At the handle end of a hand blender's foot, one bearing supports the shaft and also stops it from moving lengthwise. Datum: the tube's end face.

- Tube, steel: 18 mm outside; seat 16.4 mm, 5.5 mm deep.
- Shaft: 4.97 mm, ground, to 15,000 rpm in short runs. Two clip grooves have their outer faces 8.65 mm apart; each clip is 0.7 mm thick, with a 0.5 mm washer, 10 mm across, between it and the bearing.
- End play 0.1 to 0.4 mm; running clearance 0.01 to 0.04 mm.
- Latch sleeve: an 18.1 mm recess, up to 1.7 mm deep beyond the tube's end, to be centred by this part.
- No later oiling; food-grade lubricant.
- 200,000 a year, at low cost.

I fill the tube's seat with the bush itself, which saves a separate holder, keeps the bore true to the tube and gives the heat a short way out. It is sintered bronze with food-grade oil, since the shaft slides at 3.9 m/s and nobody will oil it. Pressing powder makes the flanged shape at low cost.

The body is 16.43 mm across, 0.03 mm tight, and enters the tube by 4.5 mm. A flange, 18 mm across and 1.5 mm thick, stops on the tube's end, takes the press ram and centres the latch sleeve with 0.1 mm of play.

Both end faces bear thrust, so the length matters: 8.65 less 1.4 for clips and 1.0 for washers leaves 6.25 mm, and a 6 mm bush gives 0.25 mm of end play. The thick wall hardly closes when pressed in, so the bore is made 5.00 mm.

The model, in CadQuery:

```python
"""Upper bush. The flange stops on the tube's end at z = 0; the tube aligns the bush and takes its heat. Its two faces bear the thrust."""

import cadquery as cq

CHAMFER = 0.3
FLANGE_T = 1.5  # the flange stops on the tube's end
TUBE_D = 18
TUBE_SEAT_D = 16.4
BUSH_BORE = 5
UPPER_BUSH_L = 6
BUSH_PRESS = 0.03

seat = cq.Workplane("XY").circle((TUBE_SEAT_D + BUSH_PRESS) / 2).extrude(FLANGE_T - UPPER_BUSH_L)

bush = (
    cq.Workplane("XY")
    .circle(TUBE_D / 2)
    .extrude(FLANGE_T)
    .union(seat)
    .faces(">Z")
    .workplane(origin=(0, 0, FLANGE_T))
    .hole(BUSH_BORE)
)
bush = bush.faces("<Z").edges().chamfer(CHAMFER)
bush = bush.faces(">Z").edges(cq.selectors.RadiusNthSelector(0)).chamfer(CHAMFER)

result = bush
```
